This pinion takes the drive from a servo motor to the first gear of a robot's upright axis. Measure everything from the motor's mounting face.

The shaft is Ø19, ends at 30 mm, and has a 6 mm key from 8 to 26 mm and an M6 thread in its end. The mating gear has 84 teeth of module 1.5, 20 degree pressure angle, on an axis 81 mm away. Its teeth lie between 44 and 56 mm. The pinion runs in a Ø44 bore, open towards the gear, with its floor at 58 mm.

The motor gives 5.7 N m continuously and 17 N m at peak, at up to 5,000 rpm, and reverses all the time. The gears run in oil. Backlash must stay small, and the pinion must come off the shaft for service. We build 1,000 a year.

A centre distance of 81 mm with module 1.5 leaves 24 teeth. At 17 N m the tooth force is 17 / 0.018 = 944 N. Over the 12 mm of shared face that is about 156 MPa at the root, so I choose 16MnCr5, hobbed, with only the teeth case hardened. The teeth are 14 mm wide and overlap the gear by 1 mm at each end.

The hub is Ø31, just under the 32.25 mm root circle, so the hob runs out over it freely. The bore is ground for the shaft. Its keyway ends in a Ø25.6 undercut, where the slotting tool runs out.

An 8 mm floor rests on the shaft's end. One M6 screw holds it there, with its head sunk in an Ø11 hole through the toothed end. The pinion stops at 57 mm, 1 mm short of the bore's floor, and its Ø39 tips clear the bore by 2.5 mm.

CAD program (CadQuery, mm):

```python
"""Short pinion."""

import math
import cadquery as cq

GEAR1_MODULE = 1.5
PINION1_TEETH = 24
BACKLASH = 0.06
TIP_D = GEAR1_MODULE * (PINION1_TEETH + 2)
EDGE = 0.5
KEYWAY = (6, 12.3, 6, 27)  # DIN 6885 in a bore of 19: width, top, from, to
KEYWAY_RELIEF = (25.6, KEYWAY[3], 30)  # the undercut in which the slotting tool runs out


def polar(r, degrees):
    t = math.radians(degrees)
    return r * math.cos(t), r * math.sin(t)


def gear_outline(workplane, module, teeth):
    """Involute teeth of 20 degrees, the first on +x."""
    pitch, pressure = module * teeth / 2, math.radians(20)
    base, tip, root = pitch * math.cos(pressure), pitch + module, pitch - module * 1.25
    thick = (math.pi * module / 2 - BACKLASH) / (2 * pitch) + math.tan(pressure) - pressure

    def half(r):
        roll = math.acos(min(base / r, 1))
        return math.degrees(thick - math.tan(roll) + roll)

    middle = (base + tip) / 2
    outline = workplane.moveTo(*polar(root, -half(root)))
    for k in range(teeth):
        at, following = 360 * k / teeth, 360 * (k + 1) / teeth
        outline = (
            outline.lineTo(*polar(base, at - half(base)))
            .threePointArc(polar(middle, at - half(middle)), polar(tip, at - half(tip)))
            .lineTo(*polar(tip, at + half(tip)))
            .threePointArc(polar(middle, at + half(middle)), polar(base, at + half(base)))
            .lineTo(*polar(root, at + half(root)))
        )
        if k < teeth - 1:
            outline = outline.lineTo(*polar(root, following - half(root)))
    return outline.close()


# (radius, height) up the outside and back down the stepped bore
profile = [
    (31 / 2 - EDGE, 6),
    (31 / 2, 6 + EDGE),
    (31 / 2, 43),
    (TIP_D / 2 - EDGE, 43),
    (TIP_D / 2, 43 + EDGE),
    (TIP_D / 2, 57 - EDGE),
    (TIP_D / 2 - EDGE, 57),
    (11 / 2 + EDGE, 57),
    (11 / 2, 57 - EDGE),
    (11 / 2, 38),
    (6.6 / 2 + EDGE, 38),
    (6.6 / 2, 38 - EDGE),
    (6.6 / 2, 30 + EDGE),
    (6.6 / 2 + EDGE, 30),
    (19 / 2, 30),
    (19 / 2, 6 + EDGE),
    (19 / 2 + EDGE, 6),
]
blank = cq.Workplane("XZ").polyline(profile).close().revolve(360, (0, 0, 0), (0, 1, 0))

# the gaps between the teeth
gaps = gear_outline(
    cq.Workplane("XY", origin=(0, 0, 43)).circle(TIP_D / 2 + 1), GEAR1_MODULE, PINION1_TEETH
).extrude(57 - 43)

relief_d, relief_low, relief_high = KEYWAY_RELIEF
relief = cq.Workplane("XY", origin=(0, 0, relief_low)).circle(relief_d / 2).extrude(relief_high - relief_low)

width, top, low, high = KEYWAY
keyway = cq.Workplane("XY", origin=(0, 0, low)).box(top, width, high - low, centered=(False, True, False))

result = blank.cut(gaps).cut(relief).cut(keyway)
```
